Design the top of a micro servo: it closes the gear room, holds the output bearing and mounts the servo. Datum: centre of the seam with the 23.5 × 12.2 mm case, Z up.

- Rails 24 mm apart touch it at Z 2.0; two 2 mm screws, 29.2 mm apart.
- Case seat 21.8 × 10.5 mm, corner radius 1.25; a deck at Z -2.1 must be held down.
- Four 1.2 mm thread-forming screws at (±10.35, ±4.7) reach Z 2.6.
- Output axis X -5.7: wheel radius 4.87, Z 2.7 to 7.1; 8 × 2 mm bearing from Z 7.95, already on its 5 mm shaft, with 0.15 mm end play.
- The wheel's nub (30° wide, radius 4.1 to 5.08, top Z 8.55, centred toward -X) must stop at ±95° under 67 N.
- Idler pin, 1 mm, X 0.3, tip Z 9.4. Its gear has radius 4.67 to Z 2.35, then 1.86, and must be stopped at Z 7.35.
- Another wheel, of radius 5.01, turns at X -5.7 from Z -0.85 to 0.2.
- Label: 6 × 9.2 mm.

Volume: 100,000 a year.

The stop decides the material. The nub bears on about 1.15 mm², so 67 N makes 58 MPa, more than PC-ABS should take. I mould the cover in PA6-GF30.

The shoulders start at Z 7.35, beside the bearing, and end the nub's track at 95° each way. The bearing seat is 8.02 mm, a sliding fit, because the bearing arrives on the gear and the cover must go on without force. A boss at Z 7.35 stops the idler gear, and a blind hole in it holds the pin's tip.

Lugs 2.9 mm thick span 33 mm, with 2.4 mm holes. The roof slopes down from the output boss, following the gears, and has a 0.2 mm deep recess for the label.

Four corner legs reach down to the deck with 0.04 mm of play a side in the seat. They are cut away where the wheels turn. Pilot holes of 1.0 mm, 3.2 mm deep, give the screws about 2.5 mm of thread. The parting line steps up under each lug.

The part in build123d (millimetres):

```python
"""Gear cover."""

import math
from build123d import *

LENGTH = 23.5
WIDTH = 12.2
CORNER_R = 0.5
DRAFT = 0.5
EDGE_BREAK = 0.1
CENTRES = 6.0
OUTPUT_X = -5.7
IDLER_X = OUTPUT_X + CENTRES
MOTOR_X = -OUTPUT_X
SPIGOT_PLAY = 0.04  # a side, of the gear deck and the cover's legs in the middle case
LUG_SPAN = 33.0
LUG_UNDER = 2.0
LUG_TOP = 4.9
LUG_CORNER_R = 0.7
LUG_HOLE_D = 2.4
LUG_HOLE_PITCH = 29.2
EDGE_R = 0.3
SHOULDER_H = 7.2
RIDGE_H = 8.8
SLOPE_FOOT_X = 11.2
SLOPE_BLEND_R = 6.0
ROOT_R = 0.25
SLOPE = math.degrees(math.atan2(RIDGE_H - LUG_TOP, SLOPE_FOOT_X - OUTPUT_X))
ROOF_WALL = 1.2
BOSS_R = 5.9
BOSS_TOP = 10.9
BOSS_EDGE_R = 0.6
RING_D = 8.4
RING_DEPTH = 0.05
SHAFT_HOLE_D = 5.5
IDLER_BOSS_R = 2.65
IDLER_BOSS_TOP = 9.4
IDLER_ROOM_R = 2.1
PIP_R = 1.25
PIP_TOP = 10.8
PIP_DIMPLE_D = 1.0
ROOM_R = 5.26  # round ends of the gear room
CEILING = 8.1
TRACK_CEILING = 8.8  # over the way of the stop nub
STOP_H = 7.35  # underside of the two stop shoulders, and of the boss that the idler gear runs against
STOP_ARC = 35
LEG_REACH = (8.3, 2.6)  # the four legs that enter the middle case lie beyond this X and Y
LEAD_IN = 0.3
RECESS_X = 7.0
RECESS_L = 7.0
RECESS_W = 9.8
RECESS_DEPTH = 0.2
CHANNEL_D = 1.4  # room for the case screws to pass the legs
SEAT_L = 21.8  # milled seat of the gear deck and the cover's legs
SEAT_W = 10.5
SEAT_R = 1.25
MOUTH_CHAMFER = 0.2
DECK_TOP = -2.1
SCREW_X = 10.35
SCREW_Y = 4.7
PILOT_D = 1.0
PILOT_DEPTH = 3.2
SCREW_PLACES = [(sx * SCREW_X, sy * SCREW_Y) for sx in (-1, 1) for sy in (-1, 1)]
END_PLAY = 0.15  # of each stack of gears and of the output
BORE_CHAMFER = 0.15
PIN_D = 1.0
PIN_L = 14.0
PIN_FOOT = -4.6
TIP_ROOM = 0.3  # beyond the tip of the idler pin
SEAT_PLAY = 0.02  # a side
TRAVEL = 95  # each way from the centre to the stops
NUB_ARC = 30
BEARING_D = 8.0
BEARING_W = 2.0
BEARING_INNER_D = 5.9
BEARING_H = 7.95
BEARING_PLAY = 0.02  # of the outer ring in the cover
ON_BASE = (Align.CENTER, Align.CENTER, Align.MIN)
HANGING = (Align.CENTER, Align.CENTER, Align.MAX)


def polar(radius, degrees):
    return radius * math.cos(math.radians(degrees)), radius * math.sin(math.radians(degrees))


def level(height):
    return Plane.XY.offset(height)


def roof_height(x):
    """Height of the cover's long slope."""
    return LUG_TOP + (SLOPE_FOOT_X - x) * math.tan(math.radians(SLOPE))


def sector(inner, outer, middle, arc):
    """Part of a ring."""
    ends = (middle - arc / 2, middle + arc / 2)
    with BuildSketch() as outline:
        with BuildLine():
            for radius in (inner, outer):
                ThreePointArc(polar(radius, ends[0]), polar(radius, middle), polar(radius, ends[1]))
            for angle in ends:
                Line(polar(inner, angle), polar(outer, angle))
        make_face()
    return outline.sketch


def room_outline():
    """The gear room, its round ends about the output and motor axes."""
    with BuildSketch() as outline:
        SlotCenterToCenter(MOTOR_X - OUTPUT_X, 2 * ROOM_R)
    return outline.sketch


def seat_outline(grown=0):
    """The milled seat in the middle case, grown or shrunk all round."""
    with BuildSketch() as outline:
        RectangleRounded(SEAT_L + 2 * grown, SEAT_W + 2 * grown, SEAT_R + grown)
    return outline.sketch


def under_roof(drop):
    """All that lies more than drop below the cover's two slopes."""
    with BuildPart() as wedge:
        with BuildSketch(Plane.XZ):
            Polygon((-LENGTH / 2, -1), (LENGTH / 2, -1), (LENGTH / 2, roof_height(LENGTH / 2) - drop),
                    (OUTPUT_X, RIDGE_H - drop), (-LENGTH / 2, SHOULDER_H - drop), align=None)
        extrude(amount=WIDTH, both=True)
    return wedge.part


def cover_skin():
    """The gear cover as one solid, before it is hollowed."""
    end, tip = LENGTH / 2, LUG_SPAN / 2
    with BuildPart() as skin:
        # Side view: skirt, lugs and the two slopes
        with BuildSketch(Plane.XZ) as side:
            Polygon((-end, 0), (end, 0), (end, LUG_UNDER), (tip, LUG_UNDER), (tip, LUG_TOP), (SLOPE_FOOT_X, LUG_TOP),
                    (OUTPUT_X, RIDGE_H), (-end, SHOULDER_H), (-end, LUG_TOP), (-tip, LUG_TOP), (-tip, LUG_UNDER),
                    (-end, LUG_UNDER), align=None)
            fillet(side.vertices().filter_by(lambda v: abs(v.X - SLOPE_FOOT_X) < 0.01), SLOPE_BLEND_R)
        extrude(amount=WIDTH, both=True)
        with BuildSketch():
            RectangleRounded(LUG_SPAN, WIDTH, LUG_CORNER_R)
        extrude(amount=BOSS_TOP, taper=DRAFT, mode=Mode.INTERSECT)
        uprights = skin.edges().filter_by(lambda e: abs(abs(e.center().X) - end) < 0.01 and abs(e.center().Y) > ROOM_R)
        fillet(uprights, CORNER_R)
        tops = skin.faces().filter_by(lambda f: f.normal_at().Z > 0.5)
        rim = [e for f in tops for e in f.edges()
               if (abs(e.center().Y) > ROOM_R or abs(e.center().X) > end + 1 or abs(e.center().Z - SHOULDER_H) < 0.01)
               and not (abs(e.center().X + end) < CORNER_R and e.center().Z < LUG_TOP + 0.01)]
        fillet(rim, EDGE_R)

        # Output boss, idler boss and the pip over the idler pin
        for x, radius, top, edge in ((OUTPUT_X, BOSS_R, BOSS_TOP, BOSS_EDGE_R),
                                     (IDLER_X, IDLER_BOSS_R, IDLER_BOSS_TOP, CORNER_R),
                                     (IDLER_X, PIP_R, PIP_TOP, CORNER_R)):
            add(Pos(x, 0, LUG_TOP) * rounded_post(radius, top - LUG_TOP, edge))
        slope = skin.faces().filter_by(Plane.XY.rotated((0, SLOPE, 0))).sort_by(SortBy.AREA)[-1]
        fillet(slope.edges().filter_by(lambda e: e.geom_type != GeomType.LINE and abs(e.center().Y) < IDLER_BOSS_R), ROOT_R)
        with Locations((OUTPUT_X, 0, BOSS_TOP)):
            Cylinder(RING_D / 2, RING_DEPTH, align=HANGING, mode=Mode.SUBTRACT)
        with Locations((IDLER_X, 0, PIP_TOP)):
            Cylinder(PIP_DIMPLE_D / 2, RING_DEPTH, align=HANGING, mode=Mode.SUBTRACT)

        # Recess for the type label
        with BuildSketch():
            with Locations((RECESS_X, 0)):
                RectangleRounded(RECESS_L, RECESS_W, CORNER_R)
        recess = extrude(amount=RIDGE_H, mode=Mode.PRIVATE)
        add(recess - under_roof(RECESS_DEPTH), mode=Mode.SUBTRACT)
    return skin.part


def rounded_post(radius, height, edge):
    """A drafted round boss with a rounded rim; radius is that at its top."""
    with BuildPart() as post:
        Cone(radius + height * math.tan(math.radians(DRAFT)), radius, height, align=ON_BASE, rotation=(0, 0, 20))
        fillet(post.edges().group_by(Axis.Z)[-1], edge)
    return post.part


def cover_room():
    """The gear room inside the cover, with the bearing seat and the stop shoulders"""
    swept = 2 * TRAVEL + NUB_ARC
    stop_middle = 180 - (swept + STOP_ARC) / 2
    seat_r, seat_floor = (BEARING_D + BEARING_PLAY) / 2, BEARING_H + BEARING_W + END_PLAY
    lead_in = Cone(seat_r + BORE_CHAMFER, seat_r - BORE_CHAMFER, 2 * BORE_CHAMFER, align=ON_BASE)
    with BuildPart() as barrel:
        # Round the output: as high as the nub's track, less the lower ceiling and the shoulders that end the track
        with BuildSketch():
            Circle(ROOM_R)
        extrude(amount=TRACK_CEILING, taper=DRAFT)
        add(Pos(0, 0, TRACK_CEILING) * lead_in)
        lower_ceiling = level(CEILING) * sector(seat_r - LEAD_IN, BOSS_R, 0, 360 - swept)
        extrude(lower_ceiling, BEARING_W, dir=(0, 0, 1), mode=Mode.SUBTRACT)
        add(Pos(0, 0, CEILING) * lead_in)
        for side in (-1, 1):
            shoulder = level(STOP_H) * sector(seat_r - LEAD_IN, BOSS_R, side * stop_middle, STOP_ARC)
            extrude(shoulder, BEARING_W, dir=(0, 0, 1), mode=Mode.SUBTRACT)

        # Bearing seat, and a relief over the inner ring
        with Locations((0, 0, STOP_H)):
            add(lead_in)
            Cylinder(seat_r, seat_floor - STOP_H, align=ON_BASE)
        with Locations((0, 0, seat_floor)):
            Cylinder(BEARING_INNER_D / 2 + LEAD_IN, EDGE_BREAK, align=ON_BASE)

    with BuildPart() as room:
        extrude(room_outline(), RIDGE_H, taper=DRAFT)
        add(under_roof(ROOF_WALL), mode=Mode.INTERSECT)
        add(Pos(OUTPUT_X, 0) * barrel.part)
        with BuildSketch(level(LUG_TOP)):
            with Locations((IDLER_X, 0)):
                Circle(IDLER_ROOM_R)
        extrude(amount=CEILING - LUG_TOP, taper=DRAFT)

        # Boss and seat for the tip of the idler pin
        with Locations((IDLER_X, 0, STOP_H)):
            Cylinder(PIP_R, CEILING - STOP_H, align=ON_BASE, mode=Mode.SUBTRACT)
            Cylinder((PIN_D + SEAT_PLAY) / 2, PIN_FOOT + PIN_L + TIP_ROOM - STOP_H, align=ON_BASE)
            Cone(PIN_D / 2 + MOUTH_CHAMFER, PIN_D / 2 - MOUTH_CHAMFER, 2 * MOUTH_CHAMFER, align=ON_BASE)
    return room.part


def cover_legs():
    """Four corner legs that centre the cover in the middle case and hold the gear deck down"""
    with BuildPart() as legs:
        extrude(seat_outline(-SPIGOT_PLAY), -DECK_TOP, dir=(0, 0, -1))
        chamfer(legs.edges().group_by(Axis.Z)[0], MOUTH_CHAMFER)
        with BuildSketch():
            add(room_outline())
            Rectangle(2 * LEG_REACH[0], WIDTH)
            Rectangle(LENGTH, 2 * LEG_REACH[1])
            with Locations(SCREW_PLACES):
                Circle(CHANNEL_D / 2)
        extrude(amount=DECK_TOP, mode=Mode.SUBTRACT)
    return legs.part


with BuildPart() as cover:
    add(cover_skin())
    add(cover_room(), mode=Mode.SUBTRACT)
    add(cover_legs())
    with Locations((OUTPUT_X, 0, CEILING)):
        Cylinder(SHAFT_HOLE_D / 2, BOSS_TOP, align=ON_BASE, mode=Mode.SUBTRACT)
    with GridLocations(LUG_HOLE_PITCH, 0, 2, 1):
        Cylinder(LUG_HOLE_D / 2, LUG_TOP, align=ON_BASE, mode=Mode.SUBTRACT)
    with Locations(SCREW_PLACES):
        Cylinder(PILOT_D / 2, PILOT_DEPTH, align=ON_BASE, mode=Mode.SUBTRACT)

result = cover.part
```
